A bevel pinion sits with its bearings in a cartridge that slides into a bore. The depth of the cartridge sets the tooth contact, and this part sets that depth: 0.5 mm nominal, with the final value chosen at assembly.

Seen along the pinion axis, the cartridge's body is 44.99 mm in diameter. Its flange is 48 mm, with three ears that join it in 5 mm fillets and end in 4 mm radii round M4 screws. The screws lie 28 mm from the axis at 45, 135 and 270 degrees. The part lies between this flange and the flat face round the bore, and must not stand out beyond the flange. Tooth thrust of up to 1,650 N pulls against the three screws. There is gear grease all round. Plan for 300 a year.

The cartridge must not tilt, so one closed shim serves all three screws instead of three loose washers that could differ in thickness.

It repeats the flange's outline: a 48 mm ring with three 8 mm wide ears, blended with 5 mm fillets. Each screw therefore clamps on full support, and nothing stands out. The hole is 45.3 mm and clears the cartridge by about 0.15 mm all round, so the shim never takes over the centring. That leaves a ring only 1.35 mm wide between the ears; it holds them in place while the screws press on the ears themselves. The screw holes are 4.5 mm.

Rolled 301 stainless spring steel has an even thickness, is hard enough not to be squeezed thinner, and does not rust. A laser cuts the outline, so another thickness only needs another sheet. Tumbling removes the burr that would falsify the setting.

The part in OpenSCAD (millimetres):

```openscad
// Pinion shim.

$fn = 192;

PINION_SHIM = 0.5;
CARTRIDGE_D = 45;
CARTRIDGE_FLANGE_D = 48;
EAR_CIRCLE = 56;
EAR_D = 8;
EAR_FILLET = 5;
EAR_ANGLES = [45, 135, 270];
EARS = [for (a = EAR_ANGLES) EAR_CIRCLE / 2 * [cos(a), sin(a)]];
M4_CLEAR = 4.5;

eps = 0.01;

// Sketch of the three-eared flange and of its shim.
module cartridge_flange() {
    difference() {
        // fillets where the ears meet the flange
        offset(r = -EAR_FILLET) offset(delta = EAR_FILLET)
            union() {
                circle(d = CARTRIDGE_FLANGE_D);
                for (p = EARS)
                    hull() {
                        circle(d = EAR_D);
                        translate(p) circle(d = EAR_D);
                    }
            }
        for (p = EARS)
            translate(p) circle(d = M4_CLEAR);
    }
}

difference() {
    linear_extrude(height = PINION_SHIM) cartridge_flange();
    translate([0, 0, -eps])
        cylinder(h = PINION_SHIM + 2 * eps, r = CARTRIDGE_D / 2 + 0.15);
}
```
